This tube is the body of an underwater thruster: a 65 mm strut clamp grips it, and 63 W of winding heat leaves through it into sea water, down to 10 m. Measured forward from the rear cap's flange, on which the tube stands, the rear spigot fills the first 11.5 mm, a steel stator 50 mm long and 59.1 ± 0.045 mm across has its front face at 68 mm, a bearing carrier has its rear face at 83 mm, and the front cap's flange, which must not touch the tube, lies at 103 mm. Carrier and both spigots are 61.94 mm across, and each spigot has a 1.5 mm O-ring on a 59.6 mm groove floor. Screws draw carrier and rear flange together with 4.5 kN, the stator passes on 3.7 N m, and 3,000 tubes are needed a year.

The tube has to conduct heat, resist sea water and hold several bores true to each other. I turn it from 6061-T6 tube stock and anodise it.

- The stator bore is 59 H7, so the fit is 0.025 to 0.145 mm tight. The tube goes on hot. Its wall there is 3 mm.
- A 58 mm land, 15 mm long, stands between stator and carrier and gives each a shoulder.
- Both ends are plain 62 mm sockets. That leaves 1.2 mm for the 1.5 mm cord, a squeeze of a fifth. Each mouth opens by 0.4 mm on the radius over 1 mm, so the O-ring isn't cut.
- The sockets leave a 1.5 mm wall. At the rear it carries 4,500 N / 299 mm² = 15 MPa, and about 28 MPa on the chamfered rear end.
- The length is 102.8 mm, which keeps the front flange 0.2 mm clear.

The part in CadQuery (millimetres):

```python
"""Housing tube. z = 0 is the front end; the rear end, which stands on the rear cap's flange, is at z = -102.8.

TUBE_Z and STATOR_Z are measured from the front cap's face, 4.2 in front of the tube.
"""

import cadquery as cq

BODY_D, BODY_L = 65, 111
EDGE = 0.3
MOUTH_L, MOUTH_R = 1, 0.4  # 22 degree lead-in of each bore that a seal enters
CAP_FLANGE, SEAM = 4, 0.2  # the cap seats on the carrier, and its flange stays clear of the tube
CAP_T = 11
REAR_FLANGE, REAR_PLUG_L = 4, 11.5  # the rear cap's flange, and the length of its spigot
CARRIER_L = 13
TUBE_Z = -CAP_FLANGE - SEAM
TUBE_L = BODY_L + TUBE_Z - REAR_FLANGE
SOCKET_D, FRONT_SOCKET, REAR_SOCKET = 62, CAP_T + CARRIER_L + TUBE_Z, REAR_PLUG_L + 0.5
LAND_D = 58  # the shoulder for carrier and stator
STATOR_Z = -39
STATOR_D = 59


def half_section(points):
    """The sketch of a turned piece, from (diameter, z) corners."""
    return cq.Workplane("XZ").polyline([(d / 2, z) for d, z in points]).close()


def socket(end, way, depth):
    """The inside of one end of the tube, from its mouth at z = end."""
    return [(d, end + way * z) for d, z in ((SOCKET_D + 2 * MOUTH_R, 0), (SOCKET_D, MOUTH_L), (SOCKET_D, depth))]


seat = STATOR_Z - TUBE_Z
result = half_section([
    (BODY_D - 2 * EDGE, 0), (BODY_D, -EDGE), (BODY_D, EDGE - TUBE_L), (BODY_D - 2 * EDGE, -TUBE_L),
    *socket(-TUBE_L, 1, REAR_SOCKET),
    (STATOR_D + 2 * MOUTH_R, REAR_SOCKET - TUBE_L), (STATOR_D, REAR_SOCKET + MOUTH_L - TUBE_L),
    (STATOR_D, seat), (LAND_D, seat), (LAND_D, -FRONT_SOCKET),
    *socket(0, -1, FRONT_SOCKET)[::-1],
]).revolve(360, (0, 0, 0), (0, 1, 0))
```
